Each generator carries its muffler above the alternator on two identical ears, 40,000 a year, which stand across the round stator shell 169 mm apart along the shaft. From the shaft's axis, the steel shell's radius is 142 mm, two M8 bolts clamp sleeves of 12 mm diameter to each ear at 84 mm to either side and 148 mm up, and above the ears the muffler's skin, at up to 450 °C, comes down to 178 mm. Muffler and pipes weigh about 8 kg by estimate, half on each ear, and as the pipes heat up the muffler's feet slide up to 3.6 mm along the sleeves and drag on them.

The ear has to hold two bolts above a round shell and resist a small drag along the shaft. I pierce and blank it from 5 mm S235, flat, so that there is no bend to open up and it can be welded straight to the shell.

Its lower edge is an arc of 142 mm radius that fits the shell, which gives the weld a close joint across 178 mm of width. One plate carries both bolts, and 19 mm of steel remains over the top of the shell to join its two sides.

The plate is 194 mm wide and its top lies 161 mm above the axis, 17 mm below the muffler. That leaves 13 mm from each hole's centre to the edges, enough for a flange nut to seat fully on steel.

Each bolt carries 20 N. With friction of 0.5 the drag is 10 N. It acts on top of the sleeve, 33 + 6 = 39 mm above the weld. The weight bends the ear the same way: each foot is 3 mm thick and stands 1.5 mm off the ear when cold, so once it has slid out its middle is 1.5 + 1.5 + 3.6 + 2.5 = 9 mm from the plate's, which adds 20 × 9 = 180 N mm. On 26 mm of width that is (390 + 180) / (26 × 5² / 6) = 5.3 MPa.

The part in build123d (millimetres):

```python
"""Muffler ear. The shaft's axis runs along y at z = 250."""

import math
from build123d import *

AXIS_Z = 250
SHELL_D = 284
EAR_HALF = 97
EAR_T = 5
MUFFLER_BOLTS = [(-84, 398), (84, 398)]
WAYS = {"x": Vector(1, 0, 0), "y": Vector(0, 1, 0), "z": Vector(0, 0, 1)}


def across(axis, at):
    """The sketch plane square to an axis. Its (u, v) are (y, z) across x, (x, z) across y and (x, y) across z."""
    return {"x": Plane.YZ.offset(at), "y": Plane.XZ.offset(-at), "z": Plane.XY.offset(at)}[axis]


def rounded_path(points, radii, closed):
    """Lines through the points, with an arc of each radius in its corner."""
    edges, stops = [], []
    for k, (here, radius) in enumerate(zip(points, radii)):
        if not radius:
            stops.append((here, here))
            continue
        back, on = (points[k - 1] - here).normalized(), (points[(k + 1) % len(points)] - here).normalized()
        half = math.radians(back.get_angle(on)) / 2
        reach = radius / math.tan(half)
        stops.append((here + back * reach, here + (back + on).normalized() * (radius / math.sin(half) - radius), here + on * reach))
    for k, stop in enumerate(stops):
        if len(stop) == 3:
            edges.append(Edge.make_three_point_arc(*stop))
        following = stops[(k + 1) % len(stops)][0]
        if (closed or k + 1 < len(stops)) and (following - stop[-1]).length > 1e-6:
            edges.append(Edge.make_line(stop[-1], following))
    return Wire(edges)


def area_of(corners):
    return sum(a[0] * b[1] - b[0] * a[1] for a, b in zip(corners, [*corners[1:], corners[0]])) / 2


def outline(corners):
    corners = corners if area_of(corners) > 0 else corners[::-1]
    return Face(rounded_path([Vector(c[0], c[1]) for c in corners], [c[2] if len(c) > 2 else 0 for c in corners], True))


def box(u0, u1, v0, v1, radius=0):
    (u0, u1), (v0, v1) = sorted((u0, u1)), sorted((v0, v1))
    return [(u0, v0, radius), (u1, v0, radius), (u1, v1, radius), (u0, v1, radius)]


def rect(*sizes):
    return outline(box(*sizes))


def discs(diameter, places=((0, 0),)):
    return [Pos(u, v) * Face(Wire.make_circle(diameter / 2)) for u, v in places]


def pad(axis, start, end, sketch, mode=Mode.ADD, at=Location()):
    """Extrudes one face or several from start to end along an axis, in the frame at."""
    faces = [at * across(axis, start).location * face for face in (sketch if isinstance(sketch, list) else [sketch])]
    way = (at * Pos(WAYS[axis] * (end - start))).position - at.position
    extrude(faces, way.length, dir=way.normalized(), mode=mode)


def cut(axis, start, end, sketch, at=Location()):
    pad(axis, start, end, sketch, Mode.SUBTRACT, at)


tip = math.sqrt((SHELL_D / 2) ** 2 - (EAR_HALF - 8) ** 2)
with BuildPart() as part:
    pad("y", -EAR_T, 0, rect(-EAR_HALF, EAR_HALF, AXIS_Z + tip, MUFFLER_BOLTS[0][1] + 13, 4))
    cut("y", -EAR_T, 0, discs(SHELL_D, [(0, AXIS_Z)]) + discs(9, MUFFLER_BOLTS))

result = part.part
```
